- Holds the front ends of two pivots in a robot's left wrist, and takes back the force of the rod that runs beside them.
- Datum: the forearm's output face; z toward the hand, y to the rear.
- Pivots: 8 mm pins along y at x = 0, z = 42 and z = 140, in needle bearings 8 × 12 × 8 that lie between y = -29.5 and -37.5.
- Fixing: a rear web at y = 29, with M4 screws from behind at x = 8, z = 74 and 88.
- Rod: 4 thick, y = -29 to -33, on the -x side. At the ends of its travel its edge comes to x = -3, but beside each pivot it is waisted and clears a radius of 8.4. Its screw heads reach y = -35.3.
- Actuators fill the space between the pins and the web, except from z = 66 to 100.
- Load: 1,516 N between the pivots, pull or push.
- Cover: y = -44. 30 a year.

The rod pushes the two pivots apart or pulls them together, so the shortest answer is a strut from one to the other, level with the rod. I mill it from 6061 in one piece with its post, so that both bearing bores share a set-up.

The strut has two layers. Beside the rod it is 6.7 mm thick and, between the bosses round the pivots, stops at x = -2, 1 mm from the rod's nearest edge. In front of the rod's screws it adds 6 mm at full width. Together they have about 257 mm², so 1,516 N is 6 MPa of direct stress; the offset from the pivots' line raises that to roughly 20.

The bores are 11.98 mm, a press fit for the needle cups, and run through the full 12.7 mm.

One oval post, 12 × 26 mm, passes back between the actuators to the web and takes both M4 screws in threads 10 mm deep.

CAD program (build123d, mm):

```python
"""Wrist cheek left."""

import math
from functools import cache
from build123d import *

WRIST_DROP = 140  # the forearm's output face to the wrist's axes
DOWN = (Align.CENTER, Align.CENTER, Align.MAX)
CENTRE = [(0, 0)]
PITCH = {2: 0.4, 2.5: 0.45, 3: 0.5, 4: 0.7, 5: 0.8, 6: 1, 8: 1.25, 10: 1.5}
GRIP = 0.02


def frame(origin, z, x=None):
    """A place with its z along a direction."""
    z = Vector(z).normalized()
    return Location(Plane(origin, x or ((1, 0, 0) if abs(z.X) < 0.9 else (0, 1, 0)), z))


def outline(*corners):
    """A face inside a belt that runs anticlockwise round (x, y, radius); a negative radius is an inside curve."""
    corners = [(Vector(c[0], c[1]), c[2] if len(c) > 2 else 0) for c in corners]
    runs = []
    for (p, r), (q, s) in zip(corners, corners[1:] + corners[:1]):
        way, sine = (q - p).normalized(), (r - s) / (q - p).length
        out = way * sine + Vector(way.Y, -way.X) * math.sqrt(1 - sine * sine)
        runs.append((p + out * r, q + out * s))
    edges = []
    for (a, b), (c, _), (_, r) in zip(runs, runs[1:] + runs[:1], corners[1:] + corners[:1]):
        edges.append(Edge.make_line(a, b))
        if (b - c).length > 1e-6:
            edges.append(Edge.make_tangent_arc(b, (b - a).normalized(), c))
    return Face(Wire(edges))


def slab(face, plane, low, high, mode=Mode.ADD):
    """Extrudes a flat outline between two levels over a plane."""
    extrude(plane.offset(low).location * face, high - low, plane.z_dir, mode=mode)


def pegs(place, points, d, depth, mode=Mode.ADD):
    """Cylinders that run down from a place's face."""
    with Locations(place):
        with Locations(*points):
            Cylinder(d / 2, depth, align=DOWN, mode=mode)


def drilled(place, points, d, depth):
    pegs(place, points, d, depth, Mode.SUBTRACT)


def tapped(place, points, m, depth):
    """Blind threads, with the tap drill two pitches deeper."""
    drilled(place, points, m, depth)
    drilled(place, points, round(m - PITCH[m], 2), depth + 2 * PITCH[m])


def pilot(place, d, depth, lead=0.5):
    """A bore with a lead-in at the place's face."""
    drilled(place, CENTRE, d, depth)
    with Locations(place):
        Cone(d / 2, d / 2 + lead, lead, align=DOWN, mode=Mode.SUBTRACT)


def on_y(y, way=-1):
    """A face square to y; points on it are (x, z) when it looks along -y and (x, -z) when along +y."""
    return frame((0, y, 0), (0, way, 0), (1, 0, 0))


WRIST_HALF = 29
CRANK_DROP = 42
POST_AT = (74, 88)
POST_X = 8
CHEEK_Y = 36
NEEDLE_Y, NEEDLE_BOSS = 29.3, 16
STRUT_EDGE, STRUT_NECK = 2, (17, 9)  # the cheek's rib beside the rod: its edge; where it runs into each boss, and with what radius
NEEDLE_BEARING_OD = 12  # outside diameter, once pressed in


@cache
def make_wrist_cheek(side):
    """A strut from one pivot to the other: it takes the rod's force back in the rod's own plane, so that none bends the rear web. The origin lies on the forearm's output face."""
    x, front, (neck, r), axes = side * POST_X, CHEEK_Y + 6, STRUT_NECK, (CRANK_DROP, WRIST_DROP)
    post = [(x, z, 6) for z in POST_AT]
    round_both = lambda boss: [(0, CRANK_DROP, boss), *post, (0, WRIST_DROP, boss)]
    rib = round_both(NEEDLE_BOSS / 2) + [(-side * (STRUT_EDGE + r), z, -r) for z in (WRIST_DROP - neck, CRANK_DROP + neck)]
    with BuildPart() as cheek:
        slab(outline(*post), Plane.XZ, -WRIST_HALF, NEEDLE_Y)
        slab(outline(*rib[::side]), Plane.XZ, NEEDLE_Y, CHEEK_Y)
        slab(outline(*round_both(11)[::side]), Plane.XZ, CHEEK_Y, front)
        for z in axes:
            pilot(on_y(-front) * Pos(0, z), NEEDLE_BEARING_OD - GRIP, front - NEEDLE_Y, 0.3)
        tapped(on_y(WRIST_HALF, 1), [(x, -z) for z in POST_AT], 4, 10)
    return cheek.part


result = make_wrist_cheek(1)
```
